Halfway along a dinosaur's tail is an upright pivot that swings up to 17 degrees each way, nine times a minute. The foam hide stops short of it on both sides and leaves a gap of about 120 mm, which must be closed against rain and fingers and still look like hide. The tail there is about 400 mm high and 300 mm wide. Each foam edge has a seat about 28 mm long and 1.5 mm deep all round. The cover goes on over the end of the tail and must peel back for service; outdoors, 60 a year.

At full swing the outer flank, 150 mm from the pivot, opens by 150 x sin 17° = 44 mm. Over a free length of 120 mm that is a stretch of 37 percent, which calls for a soft rubber. EPDM of about 30 Shore A takes it at every stroke and stands sun and rain.

It is moulded as one closed sleeve, so there is no seam to open on the stretched side. The sleeve is drawn over the tail and glued to both seats, and it can be peeled off them again. It is about 177 mm long, the gap and two laps.

The wall is 2 mm, but less on the sides of the wrinkles. The deepest sink 4.5 mm within about 8 mm, a slope of 29°, which leaves about 2 x cos 29° = 1.7 mm. A tear would start there first. Thicker rubber would load the tail's drive more at each swing. The inside follows the wrinkles and scales of the outside, because under a smooth inside a 4.5 mm wrinkle would cut right through the wall.

CAD program (build123d, mm):

```python
"""Tail end skin, drawn where it sits on the animal: x points to the head and z up from the floor.
The pivot is the upright line at x = -1750, y = 0."""

import math
from collections import namedtuple
from random import Random
from build123d import *
from build123d.topology import SkipClean

TRUNK = [
    (-2515, 2480, -2695, 2480, 90, 2, 0),
    (-2470, 2360, -2675, 2320, 100, 2, 0),
    (-2375, 2220, -2570, 2080, 110, 2, -0.1),
    (-2220, 2095, -2350, 1865, 120, 2, -0.1),
    (-2000, 2045, -2060, 1720, 132, 2.1, -0.1),
    (-1750, 2045, -1750, 1645, 150, 2.2, -0.05),  # middle of the tail
    (-1450, 2078, -1450, 1595, 185, 2.2, -0.05),
    (-1260, 2115, -1260, 1555, 215, 2.2, -0.05),
    (-1130, 2155, -1130, 1500, 238, 2.1, 0),  # root of the tail
    (-920, 2225, -920, 1390, 272, 2.1, 0),
    (-620, 2310, -620, 1245, 305, 2.1, 0),
    (-250, 2375, -250, 1205, 320, 2.1, -0.08),
    (0, 2400, 0, 1255, 365, 2.1, -0.12),
    (250, 2400, 250, 1335, 390, 2.1, -0.12),
    (650, 2355, 650, 1420, 345, 2.1, -0.1),
    (950, 2322, 1000, 1545, 275, 2.2, -0.08),  # root of the neck
    (1045, 2365, 1205, 1790, 228, 2.2, -0.05),
    (1175, 2480, 1340, 2030, 190, 2.3, -0.08),
    (1345, 2705, 1520, 2260, 162, 2.4, -0.1),  # behind the head
    (1450, 2790, 1585, 2335, 152, 2.4, -0.08),
    (1565, 2825, 1640, 2372, 144, 2.4, -0.05),  # back of skull and jaw
]
NECK_ROW = 15
HEAD_ROW = 20
Skin = namedtuple("Skin", "start free_from free_to end")  # rows of TRUNK
SKINS = {"tail end": Skin(4.74, 4.84, 5.25, 5.34), "tail": Skin(6.79, 6.94, 8.28, 8.41), "neck": Skin(NECK_ROW, 15.16, 16.4, 16.52),
         "nape": Skin(17.5, 17.6, 18.15, 18.32), "head": Skin(18.9, 19.1, HEAD_ROW, HEAD_ROW)}
SKIN = 2
HEAD_LAP = 0.25
SCALE_RISE = 0.15  # of the distance between sections
GRAIN = {"torso": (21, 34, 5.5), "neck": (17, 32, 3.5), "nape": (14, 32, 3), "head": (13, 32, 3), "skull": (12, 36, 1.2),
         "jaw": (14, 24, 1.2), "tail": (18, 18, 5), "tail end": (18, 14, 4.5), "tail tip": (15, 10, 2.5),
         "outer leg": (20, 28, 5), "inner leg": (20, 14, 5), "arm": (14, 12, 3)}
TRUNK_RELIEF = [
    (48, 250, (690, 2000), (800, 1820)),  # shoulder blade
    (28, 115, (-330, 2140), (100, 2110), (450, 2085), (720, 2070)),  # long muscle of the back
    (-16, 110, (-700, 2205), (-250, 2262), (200, 2285), (750, 2245)),
    (-12, 60, (680, 2060), (590, 1900), (600, 1720)),  # crease behind the shoulder
    (28, 75, (110, 1510), (190, 1468), (320, 1475), (600, 1565)),  # flank fold
    (-12, 60, (60, 1420), (130, 1380), (300, 1400), (590, 1490)),
    (20, 130, (-1000, 1800), (-1400, 1790), (-1650, 1800)),  # tail muscle
    (18, 75, (1030, 1790), (1130, 2040), (1300, 2300), (1480, 2500)),  # neck sinew
    (-11, 50, (1090, 1750), (1220, 2020), (1400, 2260), (1550, 2420)),  # throat folds
    (10, 40, (1130, 1760), (1280, 2010), (1450, 2240)),
    (-9, 55, (980, 1950), (1060, 2160), (1220, 2370), (1400, 2570)),
]


def along(line, at):
    """The second coordinate of a line of points, where the first is at."""
    a, b = next((pair for pair in zip(line, line[1:]) if at <= pair[1][0]), line[-2:])
    return a[1] + (b[1] - a[1]) * (at - a[0]) / (b[0] - a[0])


def stride(a, b):
    return (math.dist(a[:2], b[:2]) + math.dist(a[2:4], b[2:4])) / 2


def row_at(rows, s):
    """The row at s, which counts rows from 0, on smooth curves through all of them."""
    k = min(max(int(s), 0), len(rows) - 2)
    p, a, b, q = rows[max(k - 1, 0)], rows[k], rows[k + 1], rows[min(k + 2, len(rows) - 1)]
    t, h = s - k, stride(a, b)
    before, after = h / (h + stride(p, a)), h / (h + stride(b, q))
    return [(1 + 2 * t) * (1 - t) ** 2 * u + t * t * (3 - 2 * t) * v + t * (1 - t) * ((1 - t) * (v - o) * before - t * (w - u) * after)
            for o, u, v, w in zip(p, a, b, q)]


def swell(relief, x, z):
    """How far muscles and folds stand out at a point of the side view."""
    total = 0
    for height, reach, *line in relief:
        near = reach
        for (ax, az), (bx, bz) in zip(line, line[1:]):
            t = min(max(((x - ax) * (bx - ax) + (z - az) * (bz - az)) / ((bx - ax) ** 2 + (bz - az) ** 2), 0), 1)
            near = min(near, math.hypot(x - ax - t * (bx - ax), z - az - t * (bz - az)))
        total += height * (1 - (near / reach) ** 2) ** 2
    return total


def spot(row, t, inset=0, relief=()):
    """A point of a section, inset under its surface: t runs from 0 at the back to 1 at the belly."""
    xt, zt, xb, zb, half, full, egg = row
    u = 0.95 * math.cos(math.pi * t) + 0.05 * (1 - 2 * t)  # the second term is the draft
    reach = u * (0.5 - inset / math.hypot(xt - xb, zt - zb))
    x, z = (xt + xb) / 2 + (xt - xb) * reach, (zt + zb) / 2 + (zt - zb) * reach
    rise = max(1 - abs(u) ** full, 0) ** (1 / full) if 0 < t < 1 else 0
    return Vector(x, rise * ((half - inset) * (1 + egg * u) + swell(relief, x, z)), z)


def heading(rows, s):
    """Square to the section at s, toward the later rows."""
    row, later = row_at(rows, s), row_at(rows, s + 0.01)
    way = Vector(row[1] - row[3], 0, row[2] - row[0]).normalized()
    return way if way.dot(spot(later, 0.5) - spot(row, 0.5)) > 0 else -way


def stations(rows, first, last, pitch):
    """Places about pitch apart, each with the part of a row that one millimetre makes there."""
    run = [(0, first)]
    for k in range(int(first), math.ceil(last)):
        end = min(k + 1, last)
        run.append((run[-1][0] + stride(rows[k], rows[k + 1]) * (end - run[-1][1]), end))
    count = max(round(run[-1][0] / pitch), 1)
    marks = [run[-1][0] * k / count for k in range(count + 1)]
    return [(along(run, mm), along(run, mm + 1) - along(run, mm)) for mm in marks]


def ring(rows, s, points, inset=0, relief=(), ahead=0):
    row, shift = row_at(rows, s), heading(rows, s) * ahead
    return [spot(row, k / points, inset, relief) + shift for k in range(points + 1)]


def scatter(*keys):
    """An uneven but repeatable number between -1 and 1."""
    return 2 * Random(str(keys)).random() - 1


def hide_rings(rows, pitch, points, depth, first=0, last=None, relief=(), sweep=lambda s, t: 0, bare=lambda s, t: False, inset=0):
    """Sections of scaly hide, pitch apart. Along every third one a wrinkle fades in and out; low six-sided scales lie between.
    sweep bends the wrinkles along the body, in mm; bare says where the hide stays smooth."""
    places = [s for s, _ in stations(rows, first, last or len(rows) - 1, pitch)]
    ladder, count = list(enumerate(places)), len(places) - 1
    rings = [ring(rows, places[0], points, inset, relief)]
    for n in range(1, count):
        wrinkle, flank = divmod(n, 3)
        rings.append([])
        for k in range(points + 1):
            inside = 0 < k < points
            t = (k + inside * (n % 2 - 0.5) / 2) / points
            rough = 2 < n < count - 2 and not bare(places[n], t)
            strength = rough * min(max(0.55 + 1.1 * math.sin(0.5 * k + 2.4 * wrinkle + scatter(wrinkle)), 0), 1)
            wander = 0.3 * math.sin(0.5 * k + 1.7 * wrinkle) + sweep(places[n], t) / pitch
            s = along(ladder, n + 0.55 * strength * (1 - flank) + wander * min(n / 14, (count - n) / 14, 1))
            crown = inside and k % 3 == n % 2 and not bare(places[n], t)
            rise = crown * SCALE_RISE * pitch * (1 + 0.3 * scatter(n, k)) * (1 - 0.6 * strength) * math.sin(math.pi * t) ** 0.5
            rings[-1].append(spot(row_at(rows, s), t, inset + depth * strength * (flank == 1) - rise, relief))
    return rings + [ring(rows, places[-1], points, inset, relief)]


def flanks(loops):
    """The three corners of each flank between closed sections, as (section, point)."""
    for n, (near, far) in enumerate(zip(loops, loops[1:])):
        for k in range(len(near)):
            a, b, c, d = (n, k - 1), (n, k), (n + 1, k), (n + 1, k - 1)
            yield from [(a, b, c), (a, c, d)] if (near[k - 1] - far[k]).length < (near[k] - far[k - 1]).length else [(a, b, d), (b, c, d)]


def scaled_solid(loops, inner=None, like=None):
    """A solid through closed sections, whose surface is the flat flanks of its scales. With inner sections it is an open sleeve.
    like: other sections, whose flanks it follows."""
    if inner:
        rims = [(inner[0], loops[0]), (loops[-1], inner[-1])]
        inside = [[inner[n][k] for n, k in flank[::-1]] for flank in flanks(loops)]
        patches = inside + [[rim[n][k] for n, k in flank] for rim in rims for flank in flanks(rim)]
    else:
        patches = [loops[0][::-1], loops[-1]]
    patches += [[loops[n][k] for n, k in flank] for flank in flanks(like or loops)]
    return Solid(Shell([Face(Wire.make_polygon(patch)) for patch in patches]))


def whole_loft(rings, inner=(), like=()):
    """A body through sections and their mirror images."""
    return scaled_solid(*([points + [Vector(p.X, -p.Y, p.Z) for p in points[-2:0:-1]] for points in half] for half in (rings, inner, like)))


def skin_rings(name, inset=0, rows=None, relief=()):
    """Sections of a skin; that of the head runs on over the rows of the skull or the jaw."""
    rings = hide_rings(TRUNK, *GRAIN[name], SKINS[name].start, SKINS[name].end, TRUNK_RELIEF, inset=inset)
    return rings + [ring(rows, HEAD_LAP, GRAIN[name][1], inset, relief)] if rows else rings


def skin(name, *onto, without=None):
    sleeve = whole_loft(skin_rings(name, 0, *onto), skin_rings(name, SKIN, *onto))
    with BuildPart() as part, SkipClean():
        add(sleeve, clean=False)
        if without:
            add(without, clean=False, mode=Mode.SUBTRACT)
    return part.part


result = skin('tail end')
```
